A fan on a vacuum pump's shaft blows air along the pump's fins. This hood encloses the fan and lets the air through to the pump. In mm from the shaft axis at the pump's end face; z points away from the pump.

- Pump: spigot 60 × 4, four M8 screws at radius 38.5 every 90°. An arm of the end face, 20 wide, runs out to radius 91 at 315°. The face may reach 84 °C.
- Fan: 194 across, 1,430 rpm, blades from z 15 to 35.5. The head of its bolt ends at z 44.3.
- Grille: a flat sheet at z 50, held by three 4.2 × 13 tapping screws at radius 106, at 30°, 150° and 270°.
- No finger may reach the fan from the pump's side (ISO 13857).
- Make 1,200 a year.

Drum, air openings and screw lugs come out of one mould in PA6-GF30, which stands the 84 °C of the pump's face. Walls and floor are 3 mm, and the drum has 1° of draft.

The inside is about 199 mm across at the blades. This leaves 2.6 to 3.3 mm round the fan, little room for air to slip back. At 50 mm deep, the drum keeps the grille 5.7 mm clear of the bolt.

Air leaves through a lattice in the floor: 104 openings of 10 × 10 mm with 3 mm webs, 10,400 mm² in all. Four ribs stiffen it. They follow the webs, so they block no opening, and end at z 11, 4 mm short of the blades. The arm of the pump's end face covers most of six openings, which leaves about 9,900 mm² for the air.

The finger rule is not met. The blades turn 15 mm behind the outer face of the lattice, where ISO 13857 asks for 25 mm. The lattice needs finer openings before the hood is released: 6 mm square, for which the standard asks 5 mm. With 2 mm webs they take up nearly the same share of the floor. Under the ribs, which are 2.6 mm thick, the webs must stay 3 mm wide.

The model, in CadQuery:

```python
"""Fan hood. A drum with a lattice floor that looks toward the cylinder's fins."""

from math import cos, hypot, radians, sin, tan
import cadquery as cq


def polar(r, angle, about=(0, 0)):
    return about[0] + r * cos(radians(angle)), about[1] + r * sin(radians(angle))


DRAFT = 1
SPIGOT_D = 60
HUB_SCREWS = [polar(38.5, a) for a in range(0, 360, 90)]
HOOD_D = 206
HOOD_L = 50
HOOD_T = 3
HOOD_LUG = 10
HOOD_TAP = 13
HOOD_SCREWS = [polar(106, a) for a in range(30, 360, 120)]


def turned(*outline):
    return cq.Workplane("XZ").polyline(outline).close().revolve()


def cone(d, z0, z1, draft):
    """A drafted boss, d across at z0."""
    return turned((0, z0), (d / 2, z0), (d / 2 - abs(z1 - z0) * tan(radians(draft)), z1), (0, z1))


def grid_places(pitch, inner, outer, shift=0):
    steps = [pitch * (k + shift) for k in range(-12, 13)]
    return [(u, v) for u in steps for v in steps if inner < hypot(u, v) < outer]


def at_rib_root(edge, angle):
    """True for the edges where the rib at this angle meets the floor and the wall."""
    p = edge.Center()
    along = p.x * cos(radians(angle)) + p.y * sin(radians(angle))
    across = p.y * cos(radians(angle)) - p.x * sin(radians(angle))
    return along > 30 and abs(across) < 2 and (p.z < HOOD_T + 0.01 or along > 97)


hood = cone(HOOD_D, HOOD_L, 0, DRAFT).edges("<Z").fillet(5)
room = cone(HOOD_D - 2 * HOOD_T, HOOD_L, HOOD_T, DRAFT).edges("<Z").fillet(5 - HOOD_T)
hood = hood.cut(room)

# lugs for the grille
lug = cone(HOOD_LUG, 0, -HOOD_TAP - HOOD_T, DRAFT)
tap = cone(3.5, 0, -HOOD_TAP, 0.5)
for x, y in HOOD_SCREWS:
    hood = hood.union(lug.translate((x, y, HOOD_L))).cut(tap.translate((x, y, HOOD_L)))

# ribs on the floor
rib = (
    cq.Workplane("XY", origin=(66.5, 0, HOOD_T - 1))
    .placeSketch(cq.Sketch().rect(68, 2.6).vertices().fillet(0.8))
    .extrude(9, taper=0.5)
)
for angle in range(45, 360, 90):
    hood = hood.union(rib.rotate((0, 0, 0), (0, 0, 1), angle))
    hood = hood.edges().filter(lambda e: at_rib_root(e, angle)).fillet(HOOD_T / 2)

hub = (
    cq.Workplane("XY")
    .circle(SPIGOT_D / 2 + 0.2)
    .pushPoints(HUB_SCREWS)
    .circle(4.5)
    .extrude(2 * HOOD_T)
)
lattice = (
    cq.Workplane("XY")
    .transformed(rotate=(0, 0, 45))
    .pushPoints(grid_places(13, 52, 91, 0.5))
    .rect(10, 10)
    .extrude(2 * HOOD_T)
)

result = hood.cut(hub).cut(lattice)
```
